- Job: passes a spring's push to the back of a trigger, to hold a surgical jaw open.
- Datum: the shoulder at the bottom of a 4.35 mm bore. The bore guides for 8.9 mm, then opens into a wider slot.
- Trigger: a flat seat, 3.2 mm across and square to the bore, 19 mm from the datum at rest. A pull moves it 1.2 mm toward the datum and tilts it 14°; a very hard pull, 1.7 mm and 19°.
- Spring: 3.25 mm outside, 15.1 mm long at rest. It starts 0.3 mm behind the datum, in the drill's point, and pushes with 23 to 30 N.
- The bore's floor has a drain hole. Nothing may trap water; steam at 134 °C.
- Needed: 1,500 a year.

A 15 mm spring doesn't fit behind a solid plunger in 19 mm, so the plunger is a cup around it. The cup is 3.55 mm wide and 13 mm deep, in a body of 4.2 mm, which leaves a 0.33 mm wall and 0.15 mm of play in the bore.

The length of 17.3 mm leaves 1.7 mm behind the plunger at rest, just enough for the hardest pull. About 7 mm of it is then guided.

The seat tilts, so the nose is a dome of 1 mm radius that rolls and slides on it. A cone narrows the body to enter the 3.2 mm seat.

A 1.5 mm cross hole, 11.5 mm from the rear, drains the cup. It stays outside the bore throughout the travel.

The plunger is turned from 420 bar of its own diameter, cross-drilled and hardened, since dome and flanks rub at every bite.

The model, in CadQuery:

```python
"""Plunger. z = 0 is its rear end, 1.7 mm in front of the bore's shoulder at rest; +z points to the trigger."""

from math import cos, radians, sin, tan
import cadquery as cq

DRILL_POINT = 118
PLUNGER_D = 4.2
PLUNGER_L = 17.3
PLUNGER_NOSE_R, PLUNGER_NOSE_ANGLE = 1, 25
PLUNGER_CUP_D, PLUNGER_CUP_DEPTH = 3.55, 13
DRAIN_D = 1.5
PLUNGER_VENT_AT = 11.5


def point_depth(d):
    """The height of a drill's point."""
    return d / 2 / tan(radians(DRILL_POINT / 2))


def drilled(d, depth):
    """A blind hole with the drill's point: its floor on z = 0, its mouth toward +z."""
    return (
        cq.Workplane("XZ")
        .polyline([(0, -point_depth(d)), (d / 2, 0), (d / 2, depth), (0, depth)])
        .close()
        .revolve(360, (0, 0), (0, 1))
    )


def plunger_turned():
    """Half the section of the plunger's outside: a cone that ends in a dome."""
    def dome(angle):
        a = radians(angle)
        return PLUNGER_NOSE_R * cos(a), PLUNGER_L - PLUNGER_NOSE_R + PLUNGER_NOSE_R * sin(a)

    x, y = dome(PLUNGER_NOSE_ANGLE)
    cone_from = y - (PLUNGER_D / 2 - x) / tan(radians(PLUNGER_NOSE_ANGLE))
    return (
        cq.Workplane("XZ")
        .lineTo(PLUNGER_D / 2, 0)
        .lineTo(PLUNGER_D / 2, cone_from)
        .lineTo(x, y)
        .threePointArc(dome((90 + PLUNGER_NOSE_ANGLE) / 2), (0, PLUNGER_L))
        .close()
    )


cup = (
    drilled(PLUNGER_CUP_D, PLUNGER_CUP_DEPTH)
    .rotate((0, 0, 0), (1, 0, 0), 180)
    .translate((0, 0, PLUNGER_CUP_DEPTH))
)
vent = (
    cq.Workplane("YZ", origin=(0, 0, PLUNGER_VENT_AT))
    .circle(DRAIN_D / 2)
    .extrude(-PLUNGER_D)
)
plunger = plunger_turned().revolve(360, (0, 0), (0, 1)).cut(cup).cut(vent)

result = plunger
```
